- Carries and turns a lidar's ranging head at 360 rpm.
- Datum: axis and the bearing's lower face; y is the beam's direction.
- Bearing 6804: its 32 mm outer ring turns with this part, from 0 to 7 mm; the fixed inner ring is 23.8 mm across.
- Round belt, 1.5 mm, at height 3 and pitch radius 27.6; torque up to 12 mN m.
- Fixed toothed ring, radius 21.7, up to height 3.5. The head's light barrier reaches down over it at -y, between radii 18.8 and 24.4, 3.6 mm wide.
- Head: 26 g, seats at height 12, 2.2 mm screws at (±21, -3).
- Hood: inner radius 29.2 from height 6; its screws at (±14, -17) seat at 28.5.
- A coil, 15.2 mm across, hangs below the centre; light and two leads pass up through it.
- Dusty air. 100,000 a year.

Everything here must run true to one axis, so bearing seat, belt groove and head seats are moulded in one piece of ABS. The belt drives with only 0.012/0.0276 = 0.4 N, and the tension of its two strands pulls the table sideways with a few newtons, so stiffness matters more than strength.

A 2 mm plate carries a ring with the bearing's seat inside and a skirt with the belt groove outside. The fixed teeth stand in the space between them. The groove lies 0.5 mm from the bearing's mid-height, so the belt hardly tips the table. A 0.5 mm step bears on the outer ring alone and keeps the plate off the fixed inner one.

Two posts, 19 mm high, take the hood's screws. They are hollow from below, which keeps their roots from sinking into the plate. Two low bosses seat the head. A slot 4.4 mm wide lets the light barrier down, and a 9.2 mm centre hole passes light and leads. Two half slides form the groove.

CAD program (CadQuery, mm):

```python
"""Turntable. Turns on the bearing's outer ring, with the belt in a groove round its rim.
Heights count from the floor under the robot: the brief's datum, the bearing's lower face, lies at z = 59"""

import math
import cadquery as cq

DRAFT, TALL_DRAFT = 1, 0.6  # upright walls lean by so much
SKIN = 2
SEAT = 0.09  # interference of a bearing ring
SMALL_PILOT = 1.75
SMALL_BOSS = 5
ROTOR_R = 31
ROTOR_TOP = 89.5
LIDAR_BEARING = 59
TABLE_TOP = 68.5
BELT_Z = 62
BELT_D = 1.5
TABLE_PITCH_R = 27.6
HOOD_POSTS = [(s * 14, -17) for s in (1, -1)]
HEAD_SCREWS = [(s * 21, -3) for s in (1, -1)]


def posts(spots, d, root, tip, angle=DRAFT):
    """Round bosses or pockets, d across at the root."""
    height = abs(tip - root)
    tip_r = d / 2 - height * math.tan(math.radians(angle))
    post = cq.Solid.makeCone(d / 2, tip_r, height, cq.Vector(0, 0, root), cq.Vector(0, 0, math.copysign(1, tip - root)))
    return cq.Workplane("XY").pushPoints(spots).eachpoint(lambda loc: post.moved(loc), True)


def turned(*corners):
    """Revolves a section of (radius, z) about Z."""
    return cq.Workplane("XZ").polyline(corners).close().revolve(360, (0, 0, 0), (0, 1, 0))


GROOVE_HALF, HEAD_SEAT = 1.5, 71

root, rim, under = TABLE_PITCH_R - BELT_D / 2, ROTOR_R - 2, TABLE_TOP - SKIN
table = turned(
    (4.6, TABLE_TOP), (rim - 0.1, TABLE_TOP), (rim, BELT_Z + GROOVE_HALF), (root, BELT_Z + 0.6), (root, BELT_Z - 0.6),
    (rim, BELT_Z - GROOVE_HALF), (rim, BELT_Z - 2.6), (25.1, BELT_Z - 2.6), (24.95, under),
    (18.1, under), (17.95, LIDAR_BEARING + 0.3), (14.8, LIDAR_BEARING + 0.3), (14.8, under), (4.6, under),
)

# The bearing's seat: a straight land at its shoulder, and a lead-in
seat_r, floor = (32 - SEAT) / 2, LIDAR_BEARING + 7
land = floor - 2.9
mouth_r = seat_r + (land - LIDAR_BEARING) * math.tan(math.radians(2))
table = table.cut(turned((0, floor), (seat_r, floor), (seat_r, land), (mouth_r, LIDAR_BEARING), (0, LIDAR_BEARING)))

table = (
    table
    .union(posts(HOOD_POSTS, SMALL_BOSS + 0.6, TABLE_TOP, ROTOR_TOP - SKIN))
    .union(posts(HEAD_SCREWS, SMALL_BOSS, TABLE_TOP, HEAD_SEAT))
    # Deep holes for thread-forming screws taper
    .cut(posts(HOOD_POSTS, SMALL_PILOT, ROTOR_TOP - SKIN, TABLE_TOP + 9, TALL_DRAFT))
    .cut(posts(HOOD_POSTS, 2.8, under, TABLE_TOP + 9))
)

below = cq.Workplane("XY", origin=(0, 0, under))
table = table.cut(below.pushPoints(HEAD_SCREWS).circle(SMALL_PILOT / 2).extrude(HEAD_SEAT - under))
table = table.cut(below.moveTo(0, -21.55).rect(4.4, 6.3).extrude(SKIN))  # for the head's light barrier

result = table
```
